Under a robot vacuum a frame houses a turning brush roller, 40 mm across and 135 mm long, that just touches the floor; a removable part must close the frame from below, and the owner takes it off by hand to clear hair. From the roller's middle and axis, y rearward: the frame's rim lies 10.5 mm below the axis, from x −71 to 71.5 and y −23.3 to 23.5. It offers catches 0.9 mm proud on its front and rear walls at x ±42.5, their tops 10 mm above the rim. Two cheeks, 8.4 mm apart, flank each front catch and keep a hook between them from sliding sideways. The roller's bearing cap is loose at x 71.5 and must be kept in. A rubber strip, 135 mm long and 1 mm thick, has to be carried 17.8 mm behind the axis. The robot's floor leaves 75 mm to the right, 32 ahead and 27.5 behind; on the left the roller's gear case fills the space beyond x −71, down to 16.5 mm below the axis. 50,000 a year.

Hair has to come off often and without tools, so the part snaps on. ABS bends enough for that, and a mould can form the hooks through windows in the plate beneath them. The hooks' inner faces lean inward by 0.1 mm on their way up to the barbs, as the catches' faces do: the cores leave through those windows, and a lean of 0.1 mm outward would be an undercut for them.

The plate is 2.5 mm thick, with its lower edges chamfered by 1.2 mm so that they ride over rugs. A window of 136.4 by 35.6 mm lets the roller reach the floor.

Four hooks, each 8 mm wide and 1.5 mm thick, reach over the catches 10 mm up. To pass they bend by about 0.6 mm, a strain of 1.5 × 1.5 × 0.6 / 10² = 1.4%, which ABS stands repeatedly. Ramps on both sides of each barb let it off again with a pull.

At the right-hand end an upstand 3 mm high sits 0.2 mm outside the bearing cap and keeps it in. Behind the window a rib hangs down 2.5 mm and backs the glued rubber strip; it stays 4.5 mm off the floor.

The part in FreeCAD (millimetres):

```python
"""Brush guard. The roller's middle is at x 7.5, y -22, z 22.5; y points rearward and z up."""

import math
import FreeCAD as App
import Part
from FreeCAD import Vector

DRAFT = 0.6
WALL = 2.5
CASE_OUT = 14
ROLLER_Y = -22
ROLLER_X = (-60, 75)
BRUSH_CASE_X = -77.5
FRAME_X, FRAME_Y, FRAME_Z = (BRUSH_CASE_X + CASE_OUT, 79), (-45.3, 1.5), (12, 45.4)
GUARD_HOOKS = (-35, 50)
SCRAPER_Y = ROLLER_Y + 17.8


def block(u0, u1, v0, v1, a, b, r=0):
    """A box between z a and b; r rounds its upright edges."""
    corner = Vector(min(u0, u1), min(v0, v1), min(a, b))
    box = Part.makeBox(abs(u1 - u0), abs(v1 - v0), abs(b - a), corner)
    if r:
        upright = [e for e in box.Edges if abs(e.Vertexes[0].Z - e.Vertexes[1].Z) > 0.01]
        box = box.makeFillet(r, upright)
    return box


def pad(u0, u1, v0, v1, a, b):
    """A box from its root at z a, drawn in by the draft on its way to its tip at z b."""
    wires = []
    for z in (a, b):
        d = abs(z - a) * math.tan(math.radians(DRAFT))
        wires.append(Part.makePolygon([
            Vector(u0 + d, v0 + d, z),
            Vector(u1 - d, v0 + d, z),
            Vector(u1 - d, v1 - d, z),
            Vector(u0 + d, v1 - d, z),
            Vector(u0 + d, v0 + d, z),
        ]))
    return Part.makeLoft(wires, True, True)


def snap_hook(x, half, y, out, root, catch, thick):
    """Stands on root and reaches 0.5 over a catch; a ramp on each side of its barb lets it on and off. Its inner face leans toward the catch, to free the core under the barb."""
    tip = catch + 3.5
    corners = [
        (y, root),
        (y - out * 0.1, catch),
        (y - out * 0.7, catch + 0.6),
        (y - out * 0.7, catch + 0.9),
        (y + out * 0.3, tip),
        (y + out * (thick - 0.2), tip),
        (y + out * thick, root),
    ]
    points = [Vector(x - half, v, w) for v, w in corners]
    profile = Part.Face(Part.makePolygon(points + [points[0]]))
    hook = profile.extrude(Vector(2 * half, 0, 0))
    return hook.common(pad(x - half, x + half, -99, 99, root, tip + 1))


(x0, x1), (y0, y1), z0 = FRAME_X, FRAME_Y, FRAME_Z[0]

guard = block(x0 + 0.3, x1 + 2.2, y0 - 6, y1 + 3.4, z0, z0 - WALL, 3)
guard = guard.makeChamfer(1.2, [e for e in guard.Edges if abs(e.CenterOfMass.z - (z0 - WALL)) < 0.01])

adds = [
    block(x1 + 0.2, x1 + 2, ROLLER_Y - 12, ROLLER_Y + 12, z0, z0 + 3),
    pad(*ROLLER_X, SCRAPER_Y + 1, SCRAPER_Y + 2.6, z0 - WALL, z0 - 5),  # carries the scraper
]
cuts = [block(ROLLER_X[0] - 0.7, ROLLER_X[1] + 0.7, ROLLER_Y - 17.8, SCRAPER_Y, z0, z0 - WALL, 1)]
for x in GUARD_HOOKS:
    for y, out in ((y0 - 1, -1), (y1 + 1, 1)):
        cuts.append(block(x - 4.5, x + 4.5, y, y - out * 2, z0, z0 - WALL))
        adds.append(snap_hook(x, 4, y, out, z0, z0 + 10, 1.5))

for c in cuts:
    guard = guard.cut(c)
result = guard.multiFuse(adds).removeSplitter()
Part.show(result)
```
